We need the hook that keeps the two halves of a bottom-opening leaf container shut. There's one at each end, 60 a year, both on one 16 mm shaft that turns them together.

Datum: shaft centre, x toward the pin it holds. That 10 mm pin is at (89, 0) and tries to move away, outward and 29° below the x axis. Treat the wet load as a liquid and assume one hook takes everything: 800 N. It must stay hooked under shaking, let go when turned 22° upward, and latch by itself as the pin comes back. A spring on the shaft's handle turns both hooks down with about 3 N m. Two fixed 10 mm pins limit it: one at (20, −20.2) under it when shut, one at (40.9, 45.6) above it when open. The pin sticks out 8 mm from the wall plate, and the hook needs 1 mm clearance to that plate. Sap and water everywhere.

Shaking is the danger, so the tooth is undercut by 10°: under load the pin moves about 2 mm into its seat and draws the hook down instead of lifting it. Turned up by 22°, the tooth clears the pin. Its sloping nose rides up over the returning pin and the shaft's spring drops the tooth behind it, so it latches unaided.

The shank passes above the pin and is 17 mm deep. On the slanted tooth the load becomes about 830 N along the shank, 15 mm off its middle: 830 × 15 / 241 = 52 MPa of bending and 10 of tension, under a third of the yield of 304. At 5 mm thick, with 1 mm to the wall plate, the hook still leaves 2 mm of pin showing.

The back edge is straight, 22 mm above the shaft's centre, and meets the upper stop. The lower edge, 15 mm below, rests on the other. It is a flat laser-cut plate with a 16.2 mm hole, welded to the shaft.

CAD program (FreeCAD, mm):

```python
"""Hook."""

import math
import FreeCAD as App
import Part
from FreeCAD import Vector

HOOK_SHAFT = (-35, 80)
HOOK_SHAFT_D = 16
HOOK_PIN = (40, 128)
HOOK_PIN_D = 10
HOOK_T = 5
HOOK_TOOTH = 24
HOOK_UNDERCUT, HOOK_SEAT = 5.3, 2.8
PLAY = 0.2


def outline(*points):
    """A face through corners (x, y), or (x, y, radius) where the corner is rounded."""
    at, turns = [Vector(p[0], p[1], 0) for p in points], []
    for k, p in enumerate(points):
        if len(p) > 2 and p[2]:
            a, b = (at[k - 1] - at[k]).normalize(), (at[(k + 1) % len(at)] - at[k]).normalize()
            half = a.getAngle(b) / 2
            reach = p[2] / math.tan(half)
            turns.append([at[k] + a * reach, at[k] + (a + b).normalize() * (p[2] * (1 / math.sin(half) - 1)), at[k] + b * reach])
        else:
            turns.append([at[k]])
    edges = []
    for here, ahead in zip(turns, turns[1:] + turns[:1]):
        if len(here) == 3:
            edges.append(Part.Arc(*here).toShape())
        if (ahead[0] - here[-1]).Length > 1e-6:
            edges.append(Part.LineSegment(here[-1], ahead[0]).toShape())
    return Part.Face(Part.Wire(edges))


HOOK_REACH = math.dist(HOOK_SHAFT, HOOK_PIN)
HOOK_BACK = 22


def make_hook():
    """x points from its shaft to the pin that it holds. The nose lifts it over the pin as the halves shut.
    The tooth is undercut by 10 degrees: under load the pin moves 2 mm into its seat, and draws the hook down."""
    r = HOOK_PIN_D / 2
    throat, seat = HOOK_REACH + r, HOOK_REACH + r + HOOK_SEAT
    profile = outline((-15, -15, 14), (28, -15, 8), (52, r, 20), (seat, r, 2), (seat - HOOK_UNDERCUT, -HOOK_TOOTH, 1), (throat + 4, -HOOK_TOOTH), (throat + 44, -1, 3),
                      (throat + 20, HOOK_BACK, 10), (-15, HOOK_BACK, 18))
    hook = profile.extrude(Vector(0, 0, HOOK_T))
    return hook.cut(Part.makeCylinder((HOOK_SHAFT_D + PLAY) / 2, HOOK_T + 2, Vector(0, 0, -1)))


result = make_hook()
Part.show(result)
```
